If a robot arm overruns its 122° swing by 1.5°, this part, turning with the shoulder, must meet a urethane buffer; in normal use it trips an inductive home sensor of 2.5 mm range. Heights are from the head plate and radii from the shoulder axis: the part is clamped between a gear output at 4 mm and a hub, both 38 mm across, by six M5 screws on a 27 mm circle, the first 30° from the arm's line, round a 10 mm pilot; the buffers fill radii 22.5 to 44.5 mm and heights 3 to 11 mm, with faces 10 mm off the part's radial midline at contact, the sensor's face is at 6 mm height and 34 to 42 mm radius, and the space ends at 11.5 mm height and 45 mm radius. At worst the arm brings 2 J while its motor still pushes with 54 N m, and the buffer yields about 17° (0.30 rad); yearly need: 400.

One piece does both jobs, and the sensor chooses the metal: an inductive sensor has its full range on magnetic steel. Stainless 430 is magnetic and doesn't rust; aluminium would shorten the range.

The crash sets the section. If the buffer acts as a spring, the torque peaks at 2 × (2 + 54 × 0.30) / 0.30 = 121 N m, or 3.8 kN at the contact's mean radius of 32 mm. Where the finger leaves its round root, 13 mm further in, 20 × 6.5 mm of steel sees 3,800 × 13 / (6.5 × 20² / 6) = 114 MPa, about half of what 430 bears before it yields. The 20 mm width also lays both flanks flat on the buffers' faces.

The tip reaches 42 mm radius to cover the sensor. Its underside is cut away by 3 mm from 30 mm outward, so it passes 1 mm above the sensor; at full thickness it would strike it.

The finger is milled from below and then faced to thickness, as it is clamped between two flat faces.

The model, in FreeCAD:

```python
"""Stop finger. z = 0 is its underside, on the gear output, 4 mm above the head plate; x runs along the arm."""

import math
import FreeCAD as App
import Part
from FreeCAD import Vector

CLEARANCE = {2: 2.4, 2.5: 2.9, 3: 3.4, 4: 4.5, 5: 5.5, 6: 6.6}
HUB_D = 38
HUB_PCD = 27
HUB_PILOT = 10
FINGER_L, FINGER_W, FINGER_T, FINGER_RELIEF, FINGER_ROOT_L = 42, 20, 6.5, 3, 30


def polar(radius, angle):
    return radius * math.cos(math.radians(angle)), radius * math.sin(math.radians(angle))


def bolt_circle(pcd, count, start=0):
    return [polar(pcd / 2, start + k * 360 / count) for k in range(count)]


HUB_HOLES = bolt_circle(HUB_PCD, 6, 30)


def disc(d, z0, z1, at=(0, 0)):
    return Part.makeCylinder(d / 2, z1 - z0, Vector(at[0], at[1], z0))


def block(xs, ys, zs):
    return Part.makeBox(xs[1] - xs[0], ys[1] - ys[0], zs[1] - zs[0], Vector(xs[0], ys[0], zs[0]))


def across(width, middle=0):
    return middle - width / 2, middle + width / 2


finger = disc(HUB_D, 0, FINGER_T).fuse(block((0, FINGER_L), across(FINGER_W), (0, FINGER_T)))
finger = finger.removeSplitter()

# Upright edges where the finger meets the hub
roots = [e for e in finger.Edges
         if e.BoundBox.ZLength > FINGER_T / 2 and 0 < e.CenterOfMass.x < HUB_D / 2]
finger = finger.makeFillet(6, roots)

# Upright edges at the tip
tips = [e for e in finger.Edges
        if e.BoundBox.ZLength > FINGER_T / 2 and e.CenterOfMass.x > FINGER_L - 0.01]
finger = finger.makeFillet(3, tips)

cuts = [block((FINGER_ROOT_L, FINGER_L), across(FINGER_W), (0, FINGER_RELIEF)),
        disc(HUB_PILOT, 0, FINGER_T)]
cuts += [disc(CLEARANCE[5], 0, FINGER_T, at) for at in HUB_HOLES]
for tool in cuts:
    finger = finger.cut(tool)

result = finger.removeSplitter()
Part.show(result)
```
